Fifty times a year we need a cover that gives a small robot's head its face and hides the works. Datum: the nod axis on the head's centre line, y back and z up. It fastens to two pillars, 5.5 mm across, with tops at z = 30 and y = 1 and 24, drilled for 2 mm screws. Inside are a shelf 36 mm wide at z = 20 to 23, from y = −10.5 to 7.5, and a 10 mm wide tail back to y = 40, with a plug on it up to z = 29. Under the shelf sits a servo with a lug that reaches 19 mm to one side of the centre line, at y = −12 to −10.5 and z = 11 to 19.

A bar with an eye at each end crosses at y = −27 and z = 6. It is 8.5 mm thick out to 13 mm from the middle and 8 mm beyond, waisted to 6.8 mm at 18.5 mm from the middle, and rolls ±25° about a fore-and-aft axis at z = 15. Visitors may press on top with 20 N. The head's servos are small, so keep it light.

A doubly curved shell with a visor would need a costly mould, and fifty a year don't repay one. Sintered PA12 needs no draft or supports, and it can be smoothed and painted black.

The wall is 1.2 mm to save weight. The section is arched, about 44 mm wide over the visor and narrowing toward the tail, and the curve stiffens the thin wall under a press on top. The hem rests on nothing, so the load has to go to the screws' bosses. The visor laps 0.9 mm proud of the body and is one piece with it, which thickens the wall there to 2.1 mm.

The lower hem rises in an arch on each side where the eye bar passes. At full roll it clears the bar by about 1 mm, at the end of the bar's thick middle; the waist lies further out, where there is more room.

Two bosses reach down to the pillar tops and carry the pressing load into them. The front screw sits in a 10.5 mm well with a 1.5 mm floor. The rear one is countersunk in a shallow dish.

The model, in build123d:

```python
"""Hood."""

from math import cos, radians, sin
from build123d import *

SCREW = 2
PRINT_CLEAR = 2.4
PILLAR_TOP = 30
HOOD_WALL, HOOD_FULLNESS, HOOD_SKIRT = 1.2, 3, -3
VISOR_PROUD = 0.9  # the visor laps over the hood, and is one piece with it
HOOD_ROWS = [(-42, 21, 19, 37), (-10, 21, 17, 36), (22, 20, 12, 34.5), (54, 17.5, 5, 28.5)]  # y, half width, shoulder, crown
HOOD_HEM = [(-45, 10.5, 0), (-34, 10.5, 4), (-27.5, 21, 5), (-18, 20, 4), (-17, 11, 6), (-8, 2.5, 12), (25, 7, 40), (37, 17, 20), (50, 33, 0)]  # y, z, radius; it arches over the eye bar
VISOR_ROWS = [(0, -39.5, 27), (20, -34, 25), (44, -24, 20)]  # z, front, depth of its bow
VISOR_FLAP = [(-45, 9, 0), (-2, 14.5, 8), (-2, 28, 8), (-45, 43, 0)]  # y, z, radius
HOOD_SCREWS = (1, 24)
WELL_D, WELL_FLOOR, HOOD_BOSS_D, HOOD_SCREW_Z = 10.5, 1.5, 8.5, 33.5
DIMPLE_D, DIMPLE_H = 9, 1.2  # a shallow dish round the rear screw


def outline(corners):
    """A face through (x, y, radius) corners."""
    with BuildSketch(mode=Mode.PRIVATE) as face:
        Polygon(*[(x, y) for x, y, _ in corners], align=None)
        for x, y, radius in corners:
            if radius:
                fillet(face.vertices().sort_by_distance((x, y, 0))[0], radius)
    return face.sketch


UP = (Align.CENTER, Align.CENTER, Align.MIN)


def hood_body(grow):
    """The arched body of the hood, larger all round by grow."""
    with BuildPart() as body:
        for y, half, shoulder, crown in HOOD_ROWS:
            half, rise, power = half + grow, crown + grow - shoulder, 2 / HOOD_FULLNESS
            quarter = [(half * cos(radians(a)) ** power, shoulder + rise * sin(radians(a)) ** power) for a in (0, 18, 36, 54, 72)]
            side = [(half, HOOD_SKIRT - grow), (half, shoulder / 2), *quarter]
            with BuildSketch(Plane.XZ.offset(-y)):
                with BuildLine():
                    arch = Spline(*side, (0, shoulder + rise), *[(-x, z) for x, z in reversed(side)], tangents=((0, 1), (0, -1)))
                    Line(arch @ 1, arch @ 0)
                make_face()
        loft()
    return body.part


def visor_room(shrink):
    """All that lies behind the bowed, leaning visor."""
    half, back = HOOD_ROWS[0][1] + 2 * HOOD_WALL - shrink, HOOD_ROWS[-1][0] + 5
    with BuildPart() as room:
        for z, front, bow in VISOR_ROWS:
            with BuildSketch(Plane.XY.offset(z)):
                with BuildLine():
                    Bezier((half, front + bow), (half, front + shrink), (0, front + shrink), weights=(1, 0.75, 1))
                    Bezier((0, front + shrink), (-half, front + shrink), (-half, front + bow), weights=(1, 0.75, 1))
                    Polyline((-half, front + bow), (-half - 3, back), (half + 3, back), (half, front + bow))
                make_face()
        loft()
    return room.part


wide = 2 * HOOD_ROWS[0][1]
top = VISOR_ROWS[-1][0]
with BuildPart() as hollow:
    add(hood_body(-HOOD_WALL))
    add(visor_room(HOOD_WALL), mode=Mode.INTERSECT)
    for y, diameter in zip(HOOD_SCREWS, (WELL_D + 2 * HOOD_WALL, HOOD_BOSS_D)):  # screw bosses
        with Locations((0, y, PILLAR_TOP)):
            Cylinder(diameter / 2, top, align=UP, mode=Mode.SUBTRACT)
with BuildPart() as hood:
    add(hood_body(VISOR_PROUD))
    extrude(Plane.YZ * outline(VISOR_FLAP), wide, both=True, mode=Mode.INTERSECT)
    add(hood_body(0))
    add(visor_room(0), mode=Mode.INTERSECT)
    add(hollow.part, mode=Mode.SUBTRACT)
    extrude(Plane.YZ * outline([*HOOD_HEM, (HOOD_HEM[-1][0], top, 0), (HOOD_HEM[0][0], top, 0)]), wide, both=True, mode=Mode.INTERSECT)
    with Locations((0, HOOD_SCREWS[0], PILLAR_TOP + WELL_FLOOR)):
        Cylinder(WELL_D / 2, top, align=UP, mode=Mode.SUBTRACT)
        Hole(PRINT_CLEAR / 2)
    with Locations((0, HOOD_SCREWS[1], HOOD_SCREW_Z)):
        CounterSinkHole(PRINT_CLEAR / 2, SCREW, counter_sink_angle=90)
        Cone(SCREW, DIMPLE_D / 2, DIMPLE_H, align=UP, mode=Mode.SUBTRACT)

result = hood.part
```
